Pressing a button on a centrifuge rotor's knob must work two pawls deep in the drive below. This part links them.

Datum: z = 0 on the knob's inner face, against which the part stops when released.

- Knob: a guide hole 6 mm across from z = 0 to 13, then a 10 mm spring pocket up to z = 23. The part enters from below.
- Button: underside at z = 31 when released; M4 × 0.7 thread, 9.5 deep. The joint is tightened at assembly and must not turn loose.
- Yoke: a 10 mm hole from z = −35 to −51.
- Pawls: the tip waits at z = −52 and moves down 8 mm between them, to push them apart at their upper ends. Contact is sliding and dry.
- Push: up to 50 N.
- Steam at 121 °C.
- 500 a year.

The tip slides dry on steel pawls, so the pin is 17-4PH, turned from bar that is already aged and ground. The long lower part keeps the bar's 8 mm skin and needs no turning; it passes the yoke's 10 mm hole with 1 mm a side.

Above the shoulder a shank of 5.9 mm runs in the 6 mm guide. It is 31 mm long, so the button seats on its end at the right height. The M4 stud is 8 mm long, with a 3 mm neck at its root so that the thread runs out clear of the seat.

The tip tapers from 8 to 3 mm over 9 mm and is rounded by 1.5, so it wedges between the pawls without scoring them.

A 2.5 mm cross hole at z = −38 takes a bar, which holds the pin while the button is tightened; threadlocker keeps the joint.

The part in FreeCAD (millimetres):

```python
"""Release pin."""

import FreeCAD as App
import Part
from FreeCAD import Vector

CHAMFER = 0.5
NOSE_DEPTH = 30
BUTTON_FLOOR = 53
GUIDE_D = 6
STROKE = 8
BUTTON_Z = BUTTON_FLOOR + STROKE
PIN_D, PIN_L, POINT_L, POINT_D, POINT_R = 8, 52, 9, 3, 1.5  # the blunt point spreads the drive's pawls
TOMMY_D, TOMMY_Z = 2.5, -38  # takes a bar while the button is screwed on
SHANK_D, SHANK_L = GUIDE_D - 0.1, BUTTON_Z - NOSE_DEPTH
STUD_D = 4
STUD_L = 8
STUD_NECK = 3
STUD_RELIEF = 2


def rims(part, *circles):
    """The edges round the axis that have these diameters and heights."""
    return [e for e in part.Edges if isinstance(e.Curve, Part.Circle) for d, z in circles
            if abs(2 * e.Curve.Radius - d) < 0.01 and (e.Curve.Center - Vector(0, 0, z)).Length < 0.01]


body = Part.makeCylinder(PIN_D / 2, PIN_L - POINT_L, Vector(0, 0, POINT_L - PIN_L))
point = Part.makeCone(POINT_D / 2, PIN_D / 2, POINT_L, Vector(0, 0, -PIN_L))
shank = Part.makeCylinder(SHANK_D / 2, SHANK_L)
neck = Part.makeCylinder(STUD_NECK / 2, STUD_RELIEF, Vector(0, 0, SHANK_L))
stud = Part.makeCylinder(STUD_D / 2, STUD_L - STUD_RELIEF, Vector(0, 0, SHANK_L + STUD_RELIEF))

pin = body.multiFuse([point, shank, neck, stud]).removeSplitter()
pin = pin.makeChamfer(CHAMFER, rims(pin, (STUD_D, SHANK_L + STUD_L)))
pin = pin.makeFillet(POINT_R, rims(pin, (POINT_D, -PIN_L)))
pin = pin.cut(Part.makeCylinder(TOMMY_D / 2, 2 * PIN_D, Vector(0, -PIN_D, TOMMY_Z), Vector(0, 1, 0)))

result = pin
Part.show(result)
```
